- Datum: middle of the mouth, on the board's face; x inward, y sideways.
- Guides, latches and screens one 1 W optical module, 13.55 x 8.55, in a standard bore of 14 x 8.95 with its floor at z 0.5.
- The module's rear stops at x 47.5; push it back over the last 0.6 with 12 N.
- Its post underneath, 2.65 x 2.6, starts at x 2.5: hold it against 90 N, release it by a downward press.
- Connector on the board: x 38.4 to 47.6, 11.2 wide, 5.4 high.
- Board: 1.57 thick, starts at x 4.6, open 7 wide to x 13.6. Plated 1.05 holes: x 16.5, 26.5, 36.5, 46.5 at y −7.125; x 41.5 at y 7.125; x 48.675 at y −4.8, 0, 4.8; x 11.5, 21.5, 31.5 at y 5.4.
- Earthing fingers cover the outside to x 6.8.
- Room: x 51, y ±7.8.
- 200,000 yearly.

One piece must be spring, guide and screen, so I fold it from a single blank of hard-rolled nickel silver, 0.25 thick, in a progressive die. It yields at 600 MPa and solders without plating.

- **Latch:** a tongue 15 long and 5 wide, cut from the floor. Its 3.2 x 3 window leaves two 1 mm strips, which carry 90 / 0.5 = 180 MPa.
- **Push-back:** two arms fold in from the side walls. Their free ends lie at z 5.8 to 8.8, over the connector. Nearer its fold, each arm bears on a bead in the rear wall.
- **Floor:** it stops at x 34.6, so the cage can be lowered over the connector. Four dimples stand it on the board.
- **Legs:** eleven, 0.8 wide, soldered in the holes.
- **Seam:** a side flap locks on three clasps. It starts at x 7.6, behind the earthing fingers.
- **Heat:** twelve 2 mm vents in the roof let the module's warmth out and are too small to leak much radio noise.

The model, in FreeCAD:

```python
"""Cage."""

import FreeCAD as App
import Part
from FreeCAD import Vector
from math import cos, radians, sin, tan

CAGE_L, CAGE_W, CAGE_H, CAGE_T, CAGE_R = 48.8, 14, 8.95, 0.25, 0.25
FLOOR_Z, FLOOR_L = 0.5, 34.6  # the floor's upper face; it stops short of the connector
ROOF_Z = FLOOR_Z + CAGE_H + CAGE_T
WALL_Y = (CAGE_W + CAGE_T) / 2
WALL_L = 48
FLAP_X, FLAP_Z, FLAP_Y = (7.6, 33.6), 5, WALL_Y + CAGE_T + 0.02
LIP_L, SEAM_Y, SEAM_GAP = 7.1, -6.1, 0.04  # ahead of the flap, a lip of the near wall meets the floor
CLASP_X, CLASP_Z, CLASP = (11, 21, 31, 40), 2.8, (1.6, 0.4)
CLASP_FOOT = [size + 2 * CAGE_T for size in CLASP]  # the flap's windows fit it
SKIRT_X, SKIRT_NOTCH_X, SKIRT_NOTCH_R = FLOOR_L + 0.5, (39, 44), 0.6  # behind the floor, the walls reach further down
FEET, FOOT_D = [(x, y) for x in (6.3, 25.5) for y in (-4.6, 4.6)], 1  # dimples on which the floor stands
VENT_D, VENT_PITCH = 2, 9
VENTS = [(x + VENT_PITCH * i, y) for x, y in ((16.5, -4), (12, 0), (16.5, 4)) for i in range(4)]
NEAR_LEGS = (16.5, 26.5, 36.5, 46.5)
FAR_LEGS, REAR_LEGS = (41.5,), (-4.8, 0, 4.8)
FLOOR_LEGS, FLOOR_LEG_Y, LEG_WINDOW = (11.5, 21.5, 31.5), 5.4, (-3, 0.6)  # bent down out of the floor
LEG_W = 0.8
LEG_L = 2.4
LEG_SHOULDER = 1.6
LEG_GAP = 0.4
LEG_SLOT = (-6.5, 1.3)  # y in the floor to z in the flap: the near legs pass as the floor swings shut
TONGUE_L, TONGUE_W, TONGUE_SLIT, FLARE_L, FLARE = 15, 5, 0.5, 1.4, 25
SET_X, TONGUE_SET = 14.5, 1.2  # the tongue is bent up here, so that it follows the module's post
LATCH_X, LATCH_WINDOW = 2.3, (3.2, 3)  # takes the module's post of 2.65 x 2.6, 2.5 behind the mouth
EJECTOR_L = 5.2
EJECTOR_LEAN = 6
NOSE_L = 1.5
NOSE_LEAN = 35
EJECTOR_Z, EJECTOR_TAPER, EJECTOR_BLEND = (5.8, 8.8), (6.4, 2.2), 3  # between these y the lower edge rises over the connector
BEADS, BEAD, BEAD_H = [(y, 6.2) for y in (-4.9, 4.9)], (0.4, 1.6), 0.2  # in the rear wall: each arm bears on one
NOOK_X, NOOK_R = 47.2, 0.5  # round relief of the rear top corners, above the arms' folds
ORIGIN, X, Y, Z = Vector(0, 0, 0), Vector(1, 0, 0), Vector(0, 1, 0), Vector(0, 0, 1)


def bent_strip(points, run, radius, thickness):
    """A bent sheet, from the corners of its section's middle line, its run and its inner radius."""
    middle, up = radius + thickness / 2, Vector(run).normalize() * (thickness / 2)
    trace = [Vector(*point) for point in points]
    at = trace[0] - up.cross((trace[1] - trace[0]).normalize())
    edges = []
    for line in (trace, trace[::-1]):  # along one side and back along the other
        ways = [(b - a).normalize() for a, b in zip(line, line[1:])]
        side = line[0] + up.cross(ways[0])
        edges.append(Part.makeLine(at, side))
        at = side
        for corner, u, v in zip(line[1:], ways, ways[1:]):
            half = u.getAngle(v) / 2
            reach = middle * tan(half)
            enter = corner - u * reach + up.cross(u)
            crest = corner + (v - u).normalize() * (middle / cos(half) - middle) + up.cross((u + v).normalize())
            leave = corner + v * reach + up.cross(v)
            edges += [Part.makeLine(at, enter), Part.Arc(enter, crest, leave).toShape()]
            at = leave
        side = line[-1] + up.cross(ways[-1])
        edges.append(Part.makeLine(at, side))
        at = side
    return Part.Face(Part.Wire(edges)).extrude(run)


def prism(corners, run):
    """A straight prism on the polygon with these corners."""
    return Part.Face(Part.makePolygon(corners + corners[:1])).extrude(run)


def bump(centre, turn, width, height, rise):
    """A bump with flanks at 45 degrees on an upright foot; it rises along y, turned about z."""
    w, h = width / 2, height / 2
    solid = Part.makeWedge(-w, 0, -h, rise - h, rise - w, w, rise, h, h - rise, w - rise)
    solid.Placement = App.Placement(centre, App.Rotation(Z, turn))
    return solid


def cage_leg(top):
    """A leg with its shoulder, in the plane of its wall; the board's face is at 0."""
    s, w = LEG_SHOULDER / 2, LEG_W / 2
    return [(-s, top), (-s, 0), (-w, 0), (-w, 0.4 - LEG_L), (-w / 2, -LEG_L), (w / 2, -LEG_L), (w, 0.4 - LEG_L), (w, 0),
            (s, 0), (s, top)]


def ejector_line():
    """The middle line of the far ejector arm, seen from above: wall, fold, knee and tip."""
    line = [(WALL_L - 1, WALL_Y), (WALL_L + (CAGE_R + CAGE_T / 2) * tan(radians(45 + EJECTOR_LEAN / 2)), WALL_Y)]
    for length, lean in ((EJECTOR_L, EJECTOR_LEAN), (NOSE_L, NOSE_LEAN)):
        line.append((line[-1][0] - length * sin(radians(lean)), line[-1][1] - length * cos(radians(lean))))
    return line


t, r = CAGE_T, CAGE_R
roof, floor, foot, under = ROOF_Z - t / 2, FLOOR_Z - t / 2, FLOOR_Z + r, FLOOR_Z - t

# Ejector arms and skirts; the arms also close the rear corners
relief = prism(
    [Vector(0, 0, under), Vector(0, EJECTOR_TAPER[0], under), Vector(0, EJECTOR_TAPER[1], EJECTOR_Z[0]),
     Vector(0, 0, EJECTOR_Z[0])],
    X * CAGE_L,
)
bend = Vector(CAGE_L / 2, EJECTOR_TAPER[1], EJECTOR_Z[0])
relief = relief.makeFillet(
    EJECTOR_BLEND, [min(relief.Edges, key=lambda edge: edge.CenterOfMass.distanceToPoint(bend))]
)
skirt = Part.makeBox(WALL_L - SKIRT_X, t, foot, Vector(SKIRT_X, WALL_Y - t / 2, under))
arm = bent_strip([(x, y, under) for x, y in ejector_line()], Z * (EJECTOR_Z[1] - under), r, t)
cage = arm.cut(relief).fuse(skirt)
cage = cage.fuse(cage.mirror(ORIGIN, Y))

# Walls and roof, floor, the flap that closes the seam, and the lip ahead of it
for line, (start, end) in (([(-WALL_Y, foot), (-WALL_Y, roof), (WALL_Y, roof), (WALL_Y, foot)], (0, WALL_L)),
                           ([(WALL_Y, 1), (WALL_Y, floor), (SEAM_Y, floor)], (0, FLOOR_L)),
                           ([(SEAM_Y, floor), (-FLAP_Y, floor), (-FLAP_Y, FLAP_Z)], FLAP_X),
                           ([(-WALL_Y, 1), (-WALL_Y, floor), (SEAM_Y - SEAM_GAP, floor)], (0, LIP_L))):
    cage = cage.fuse(bent_strip([(start, y, z) for y, z in line], X * (end - start), r, t))
for x in SKIRT_NOTCH_X:
    cage = cage.cut(Part.makeCylinder(SKIRT_NOTCH_R, 2 * CAGE_W, Vector(x, -CAGE_W, under), Y))

# rear wall
rear = CAGE_W / 2 - 2 * r
cage = cage.fuse(
    bent_strip(
        [(WALL_L - 1, -rear, roof), (CAGE_L - t / 2, -rear, roof), (CAGE_L - t / 2, -rear, under)], Y * (2 * rear), r, t
    )
)


def beads(face):
    """The beads' shape, rising forwards from this x."""
    return [bump(Vector(face, y, z), 90, BEAD[0] + 2 * BEAD_H, BEAD[1] + 2 * BEAD_H, BEAD_H) for y, z in BEADS]


cage = cage.fuse(beads(CAGE_L - t)).cut(beads(CAGE_L))

# corner reliefs
nook = Part.makeBox(4 * NOOK_R, 2 * t, 4 * NOOK_R, Vector(NOOK_X, CAGE_W / 2 - t, EJECTOR_Z[1]))
nook = nook.makeFillet(NOOK_R, [edge for edge in nook.Edges if abs(edge.tangentAt(edge.FirstParameter).y) > 0.9])
cage = cage.cut([nook, nook.mirror(ORIGIN, Y)])

# feet
feet = [Part.makeCone(FOOT_D / 2, FOOT_D / 2 + under, under, Vector(x, y, 0)) for x, y in FEET]
cage = cage.fuse(feet).cut([dimple.translated(Z * t) for dimple in feet])

# Legs, and their windows in the floor
for x in FLOOR_LEGS:
    width = LEG_W + 2 * LEG_GAP
    cage = cage.cut(
        Part.makeBox(LEG_WINDOW[1] - LEG_WINDOW[0], width, foot, Vector(x + LEG_WINDOW[0], FLOOR_LEG_Y - width / 2, 0))
    )
    y = FLOOR_LEG_Y - LEG_W / 2
    cage = cage.fuse(bent_strip([(x + 1, y, floor), (x, y, floor), (x, y, -LEG_L)], Y * LEG_W, r, t))
for y, z in ((LEG_SLOT[0], foot), (-WALL_Y - t / 2, LEG_SLOT[1])):
    for x in NEAR_LEGS:
        if x < FLAP_X[1]:
            width = LEG_SHOULDER + 2 * LEG_GAP
            cage = cage.cut(Part.makeBox(width, 2, z, Vector(x - width / 2, y - 2, 0)))
for along, through, places in ((X, Y, [(x, -WALL_Y, 0) for x in NEAR_LEGS]),
                               (X, Y, [(x, WALL_Y, 0) for x in FAR_LEGS]),
                               (Y, X, [(CAGE_L - t / 2, y, 0) for y in REAR_LEGS])):
    for place in places:
        start = Vector(*place) - through * (t / 2)
        cage = cage.fuse(prism([start + along * a + Z * b for a, b in cage_leg(1)], through * t))


# Clasps: bumps of the near wall in windows of the flap
def clasps(y):
    """The clasps' shape, rising outwards from this y."""
    return [bump(Vector(x, y, CLASP_Z), 180, CLASP_FOOT[0], CLASP_FOOT[1], t) for x in CLASP_X]


windows = [
    Part.makeBox(
        CLASP_FOOT[0], 2 * t, CLASP_FOOT[1],
        Vector(x - CLASP_FOOT[0] / 2, -WALL_Y - t / 2 - 2 * t, CLASP_Z - CLASP_FOOT[1] / 2),
    )
    for x in CLASP_X
]
cage = cage.cut(windows).fuse(clasps(-WALL_Y - t / 2)).cut(clasps(-WALL_Y + t / 2))

# Latch tongue with its flared tip
cage = cage.cut(
    Part.makeBox(TONGUE_L, TONGUE_W + 2 * TONGUE_SLIT, foot, Vector(0, -TONGUE_W / 2 - TONGUE_SLIT, 0))
)
knee, flare = floor + (SET_X - FLARE_L) * tan(radians(TONGUE_SET)), radians(FLARE - TONGUE_SET)
line = [(TONGUE_L + 1, floor), (SET_X, floor), (FLARE_L, knee),
        (FLARE_L * (1 - cos(flare)), knee - FLARE_L * sin(flare))]
tongue = bent_strip([(x, -TONGUE_W / 2, z) for x, z in line], Y * TONGUE_W, r, t)
cage = cage.fuse(tongue).cut(
    Part.makeBox(LATCH_WINDOW[0], LATCH_WINDOW[1], 2 * FLOOR_Z, Vector(LATCH_X, -LATCH_WINDOW[1] / 2, 0))
)
cage = cage.cut([Part.makeCylinder(VENT_D / 2, t, Vector(x, y, ROOF_Z - t)) for x, y in VENTS])

result = cage.removeSplitter()
Part.show(result)
```
